- Holds a hinged roller arm by which a slotted drum turns a lapping plate.
- Datum: the hinge axis, which runs along Y. The spindle is 102 mm away toward -X; the drum's radius is 70 mm.
- Mounting face: cast iron, 20 mm below the axis, with M6 threads at x = 0, y = ±17 mm.
- The arm is a 12 mm square bar on a 6 mm pin; the bar ends 6 mm behind the axis. At rest it must lie level, its underside 6 mm below the axis; it must be free to tip up by 60°.
- The drum pushes the roller sideways with 770 N, 37 mm in front of the axis.
- A tension spring, 5 mm outside, runs back from the arm 8.5 mm below the axis. Its body ends at x = +34 mm, where it needs an anchor. It pulls up to 8 N.
- Slurry splashes.
- Four to a machine, 240 a year.

The sideways push decides the shape. The arm twists between two cheeks 16 mm long, but ends 2 mm short of their back and so bears on 14 mm of them. The front end of one cheek takes 770 x 43/14 = 2.4 kN. Each cheek is 5.3 mm thick, and runs on at its foot into the ledge in front, which widens its root to 28 mm. With the force at axis height, the root sees about 270 MPa, so the bracket is milled from C45 rather than bent from sheet.

The slot is 12.4 mm wide, 0.2 mm free on each side of the arm. In front, a ledge 5 mm thick stops the arm level; behind, the slot is open for the spring. A 5.98 mm bore grips the pin.

The base is 5 mm thick and widest, 46 mm, at its two screws. It tapers back to a small post, 5 x 2.5 mm, with a 2 mm eye for the spring's loop. Tumbling and paint finish it. The underside, the seats of the screw heads and the pin's bore are masked and stay bare, as paint creeps under a screw and costs it its grip.

The part in build123d (millimetres):

```python
"""Lock bracket. Origin: the pivot; +X points away from the drum. The ledge in front stops the arm, the post behind holds the spring."""

from build123d import *

TIGHT = 0.02  # a bore is so much under the ring, bush or pin that is pressed into it
CLEAR = {3: 3.4, 4: 4.5, 5: 5.5, 6: 6.6, 8: 9, 10: 11, 12: 13.5, 16: 17.5}
CUT = Mode.SUBTRACT


def corners(a, b, x=0, y=0):
    return [(x - a, y - b), (x + a, y - b), (x + a, y + b), (x - a, y + b)]


LOCK_H = 20
LOCK_BAR = 12
LOCK_ANCHOR = (34, -8.5)
LOCK_SCREWS = [(0, -17), (0, 17)]
LOCK_PIN, LOCK_EYE, LOCK_FORK, LOCK_GAP, LOCK_LEDGE, LOCK_POST, LOCK_BASE_T = 6, 2, (16, 23), LOCK_BAR + 0.4, (-20, -15), (5, 2.5), 5
LOCK_BACK = LOCK_ANCHOR[0] + LOCK_POST[0]
LOCK_BASE = [(-20, -12, 2), (-8, -23, 2), (8, -23, 2), (LOCK_BACK, -8, 2), (LOCK_BACK, 8, 2), (8, 23, 2), (-8, 23, 2), (-20, 12, 2)]


def outline(points, plane=Plane.XY):
    """A polygon; a third number rounds that corner."""
    with BuildSketch() as sketch:
        Polygon(*[p[:2] for p in points], align=None)
        for p in points:
            if len(p) > 2 and p[2]:
                fillet(sketch.vertices().sort_by_distance((p[0], p[1], 0))[0], p[2])
    return plane * sketch.sketch


def oblong(w, h, r=0, x=0, y=0):
    return [(*p, r) for p in corners(w / 2, h / 2, x, y)]


def prism(points, start, end, plane=Plane.XY, mode=Mode.ADD):
    extrude(outline(points, plane.offset(start)), end - start, dir=plane.z_dir, mode=mode)


def block(xs, ys, zs, mode=Mode.ADD):
    with Locations((sum(xs) / 2, sum(ys) / 2, sum(zs) / 2)):
        Box(abs(xs[1] - xs[0]), abs(ys[1] - ys[0]), abs(zs[1] - zs[0]), mode=mode)


def rounds(d, start, end, places=((0, 0),), plane=Plane.XY, mode=Mode.ADD):
    with Locations(*[plane.location * Pos(*p, (start + end) / 2) for p in places]):
        Cylinder(d / 2, abs(end - start), mode=mode)


def holes(d, start, end, places=((0, 0),), plane=Plane.XY):
    rounds(d, start, end, places, plane, CUT)


def lock_gap():
    """The room for the arm, from the ledge out through the back of the fork."""
    half, back = LOCK_GAP / 2, LOCK_FORK[0]
    return [(back, half), (LOCK_LEDGE[1], half, 5.5), (LOCK_LEDGE[1], -half, 5.5), (back, -half)]


(length, width), base, ledge, post = LOCK_FORK, LOCK_BASE_T - LOCK_H, -LOCK_BAR / 2, LOCK_ANCHOR[0] + LOCK_POST[0] / 2
with BuildPart() as part:
    prism(LOCK_BASE, -LOCK_H, base)
    prism(oblong(length, width), base, length / 2)
    block((LOCK_LEDGE[0], 0), (-width / 2, width / 2), (base, ledge))
    prism(lock_gap(), base, length / 2, mode=CUT)
    prism(oblong(*LOCK_POST, 0, post), base, ledge)
    holes(LOCK_PIN - TIGHT, -width, width, plane=Plane.XZ)
    holes(LOCK_EYE, -LOCK_POST[1], LOCK_POST[1], [(post, LOCK_ANCHOR[1])], Plane.XZ)
    holes(CLEAR[6], -LOCK_H, base, LOCK_SCREWS)  # for screws of grade 12.9, whose grip carries the upper plate's torque

result = part.part
```
